Inside our robot's body a power board hangs upright beside the central beam. Design the piece that carries it; we build 50 robots a year.

The beam offers a flat side 60 mm high, with four M4 threads in a rectangle 140 long and 36 high. The board is 160 × 96 mm and has six 3.2 mm holes: four in a rectangle 150 × 86, and two midway along the long sides, 86 apart. The middle of the board must lie 12 mm below the middle of the beam's threads. Its underside needs 12 mm of air over the carrier, and it is screwed on from the front with M3.

There is room for 180 × 115 mm. The board is light, but the robot drives over slab joints, so nothing may rattle loose. The space is closed and dry.

The board is taller than the beam, and its holes miss the beam's threads, so a flat plate between the two is enough. It is 166 × 104 × 2 mm, laser-cut from 5052-H32, with 4 mm corners. Tumbling breaks the edges, and no folds are needed.

Four 4.5 mm holes take the M4 screws. They sit 12 mm above the plate's middle, which gives the board its drop. The screws' 4 mm heads stay under the board, within its 12 mm of air.

Six 4.2 mm holes take M3 clinch standoffs, pressed in from behind, so the board goes on from the front with no loose nuts. The plate is 3 to 4 mm larger than the board on each side; that leaves 8 to 9 mm from each standoff's centre to the edge.

The part in CadQuery (millimetres):

```python
"""Board panel."""

import cadquery as cq

CLEAR = {2.2: 2.5, 2.9: 3.2, 3: 3.4, 4: 4.5, 5: 5.5, 6: 6.6}
CLINCH = {3: (4.2, 6.3, 1.5), 4: (5.4, 7.9, 2), 5: (6.4, 8.7, 2), 6: (8.7, 11, 4)}  # hole, body, height
SPINE_SCREWS = (140, 36)
PANEL, PANEL_T, PANEL_DROP = (166, 104), 2, 12
POWER_SCREWS = (150, 86)


def corners(width, height, x=0, y=0):
    return [(x + i * width / 2, y + j * height / 2) for i in (-1, 1) for j in (-1, 1)]


def across(pitch, x=0, y=0):
    return [(x, y - pitch / 2), (x, y + pitch / 2)]


POWER_BOLTS = corners(*POWER_SCREWS) + across(POWER_SCREWS[1])

panel = (
    cq.Workplane("XY")
    .box(*PANEL, PANEL_T, centered=(True, True, False))
    .edges("|Z")
    .fillet(4)
    .workplane(offset=PANEL_T, origin=(0, 0, 0))
    .pushPoints(corners(*SPINE_SCREWS, y=PANEL_DROP))
    .hole(CLEAR[4])
    .pushPoints(POWER_BOLTS)
    .hole(CLINCH[3][0])
)

result = panel
```
